This repeating length of a finger actuator bends a glove's digit when air at 1.5 bar fills it, and straightens it at −0.85 bar. It runs 15.5 mm from the middle of one support to the middle of the next. Each support is 6.5 mm long and grips a 9 mm neck in a 9.2 mm eye with a 6.5 mm side throat. The axis is 12 mm above the cloth; a flexible web, its middle 0.6 mm above the cloth, is the hinge, and collars beside it rise to 3.5 mm. At full pressure the length must give about 0.2 N m when straight, and still turn by 36°. Expect 90,000 strokes a year. With 22 in a glove, 660,000 are needed yearly.

Torque is pressure × area × lever, and the lever is 12 − 0.6 = 11.4 mm. For 0.2 N m at 0.15 N/mm² the folds need about 117 mm². Crests of 16 mm and roots of 10 mm give 128 mm², so 0.22 N m. The crests then clear the collars by 0.5 mm.

At 36° the axis grows by 11.4 × 0.63 = 7.2 mm, in a gap of only 9 mm. Four crests at 2.4 mm pitch share that. The wall is 0.25 mm at the crests and 0.35 mm at the roots. The necks have 0.5 mm, so that they snap through the throat and still hold.

The length is blow moulded in one with its neighbours, so no joint lies in a support. Per millimetre of length the folds take about 36 mm³ of plastic and the necks 13 mm³, so the parison must be nearly three times as heavy at each group of folds as at the necks. An even one would leave the folds only about 0.11 mm thick. PP must be a soft copolymer of about 125 MPa, since ordinary PP would use up the torque in bending the folds.

Strain at the outer crests is estimated at 16% at 36°, so life has to be tested.

The model, in CadQuery:

```python
"""Bellows cell. X runs along the bellows' axis, 12 mm above the cloth; the origin is midway between two supports (clips)."""

import math
import cadquery as cq

PITCH = 15.5
CREST_D, FOLDS, FOLD_PITCH, CREST_R = 16, 4, 2.4, 0.8
ROOT_D, ROOT_R, NECK_D = 10, 0.35, 9
CREST_WALL, ROOT_WALL, END_WALL, NECK_WALL = 0.25, 0.35, 0.4, 0.5  # the wall is thinnest where it is blown furthest


def sin(a):
    return math.sin(math.radians(a))


def cos(a):
    return math.cos(math.radians(a))


def bellows_bends(inside):
    """The bends of the cell's outer or inner skin, from neck to neck: centre (x, r) and radius, positive at a root."""
    root = lambda x, d, floor, flank: (x, d / 2 + ROOT_R + inside * (flank - floor), ROOT_R + inside * flank)
    crest = lambda x, d, radius, wall: (x, d / 2 - radius, inside * wall - radius)
    xs = [(n - FOLDS) * FOLD_PITCH / 2 for n in range(2 * FOLDS + 1)]
    folds = [root(x, ROOT_D, ROOT_WALL, ROOT_WALL) if n % 2 else crest(x, CREST_D, CREST_R, CREST_WALL) for n, x in enumerate(xs[1:-1])]
    return [root(xs[0], NECK_D, NECK_WALL, END_WALL), *folds, root(xs[-1], NECK_D, NECK_WALL, END_WALL)]


def bellows_form(inside=False):
    """The solid within the cell's outer or inner skin."""
    bends = bellows_bends(inside)
    flank = lambda a, b: math.degrees(math.atan2(b[1] - a[1], b[0] - a[0]) + math.asin((a[2] - b[2]) / math.dist(a[:2], b[:2])))
    headings = [0, *map(flank, bends, bends[1:]), 0]
    arcs = [[(x + radius * sin(h), r - radius * cos(h)) for h in (enter, (enter + leave) / 2, leave)] for (x, r, radius), enter, leave in zip(bends, headings, headings[1:])]
    profile = cq.Workplane("XY").moveTo(-PITCH / 2, 0).lineTo(-PITCH / 2, arcs[0][0][1])
    for start, middle, end in arcs:
        profile = profile.lineTo(*start).threePointArc(middle, end)
    return (
        profile.lineTo(PITCH / 2, arcs[-1][-1][1])
        .lineTo(PITCH / 2, 0)
        .close()
        .revolve(360, (0, 0, 0), (1, 0, 0))
    )


result = bellows_form().cut(bellows_form(inside=True))
```
